- Holds a gearmotor in a sealed aluminium housing and supports the bevel pinion on its shaft.
- Datum: the motor's axis and front face.
- Motor: 25 mm across, with a pilot 14 mm across and 2 mm high, and four M2 threads 5.5 mm deep on a 20 mm circle, at 45° to the floor.
- Housing: floor 9.5 mm below the axis ahead of the motor, stepped down to 13 mm under the motor itself, side walls 26 mm apart, ceiling 13.5 mm above the axis. The floor can be tapped.
- Pinion: its hub carries an 8 × 16 × 5 mm bearing that ends 11.5 mm ahead of the face, against a shoulder. A 2 mm cross pin, 4.5 mm ahead of the face, is driven in after assembly.
- Loads at peak: 2.2 N m about the axis; 430 N across it at the teeth, 15 mm ahead of the face.
- Dry inside. 80 a year.

The gearhead's own shaft should not carry the pinion's side load alone, so motor pilot and pinion bearing share one block and are bored in one set-up. I mill it from 6061, 25.9 mm wide, 21 mm high and 11.5 mm thick, so that it ends level with the bearing. The 14 mm bore runs through, and opens to a 16.01 mm seat 5 mm deep, in which the bearing slides.

Four 2.4 mm holes take long M2 screws into the motor's face. At 10 mm radius each resists 2.2 / 4 / 0.01 = 55 N. Two 2.9 mm holes run down through the full height, 21 mm apart, for screws into the floor. The torque loads them with about 105 N, and the side load, 9.5 mm above the floor, can add 430 × 9.5 / 21 = 195 N.

A 3 mm hole across the block, 4.5 mm from the motor, lets a punch reach the pinion's pin. The price of the small envelope is thin webs: 0.8 mm between the M2 holes and the bearing seat, and only 0.5 mm between the punch's hole and the bottom of that seat.

The part in build123d (millimetres):

```python
"""Motor mount. Screwed to the gearhead's face and down onto the floor of the motor room; it holds the bevel pinion's bearing. z runs ahead from the motor's face along its axis, and x up from the floor"""

import math
from build123d import *

def polar(r, angle):
    return r * math.cos(math.radians(angle)), r * math.sin(math.radians(angle))


UP = (0, 0, 1)
DOWN = (0, 0, -1)
LEFT = (-1, 0, 0)
SIDES = (-1, 1)
HANGING = (Align.CENTER, Align.CENTER, Align.MAX)
CLEARANCE = {2: 2.4, 2.5: 2.9, 3: 3.4, 4: 4.5, 5: 5.5}  # ISO 273, medium
LEAD = 0.3  # lead-in of bores and shaft ends
SEAT = 0.008
SLIP = 0.01
BEARING_688 = (8, 16, 5)
SLIDE_PLAY = 0.1
BEVEL_PINION = (5, BEARING_688[0] + SEAT, 22.5, 2, 20.5)
MOTOR_Z = 1.5
MOTOR_PILOT = 14
MOTOR_FACE = 25
PINION_SHOULDER = 13.5
MOTOR_HOLES = [polar(10, 45 + 90 * k) for k in range(4)]
MOUNT_T, MOUNT_H, MOUNT_SCREW_Y, PUNCH_HOLE = MOTOR_FACE - PINION_SHOULDER, 21, 10.5, 3
ROOM_R = 13
ROOM_FLOOR = -8


def at(points, z):
    return [(x, y, z) for x, y in points]


def facing(point, out):
    """A place whose z axis points out of the work."""
    return Location(Plane(point, z_dir=out))


def hole(points, out, d, depth, lead=0):
    with Locations(*[facing(p, out) for p in points]):
        Cylinder(d / 2, depth, align=HANGING, mode=Mode.SUBTRACT)
        if lead:
            Cone(d / 2, d / 2 + lead, lead, align=HANGING, mode=Mode.SUBTRACT)


def plan(x0, x1, y0, y1, r=0):
    """A rectangle between two corners."""
    with BuildSketch() as sketch:
        with Locations(((x0 + x1) / 2, (y0 + y1) / 2)):
            RectangleRounded(x1 - x0, y1 - y0, r) if r else Rectangle(x1 - x0, y1 - y0)
    return sketch.sketch


with BuildPart() as mount:
    foot, half = ROOM_FLOOR - MOTOR_Z, ROOM_R - SLIDE_PLAY / 2
    extrude(plan(foot, foot + MOUNT_H, -half, half), MOUNT_T)
    hole([(0, 0, 0)], DOWN, MOTOR_PILOT, MOUNT_T, LEAD)
    hole([(0, 0, MOUNT_T)], UP, BEARING_688[1] + SLIP, BEARING_688[2], LEAD)
    hole(at(MOTOR_HOLES, 0), DOWN, CLEARANCE[2], MOUNT_T)
    hole([(foot, s * MOUNT_SCREW_Y, MOUNT_T / 2) for s in SIDES], LEFT, CLEARANCE[2.5], MOUNT_H)
    hole([(foot, 0, MOTOR_FACE - BEVEL_PINION[4])], LEFT, PUNCH_HOLE, MOUNT_H)

result = mount.part
```
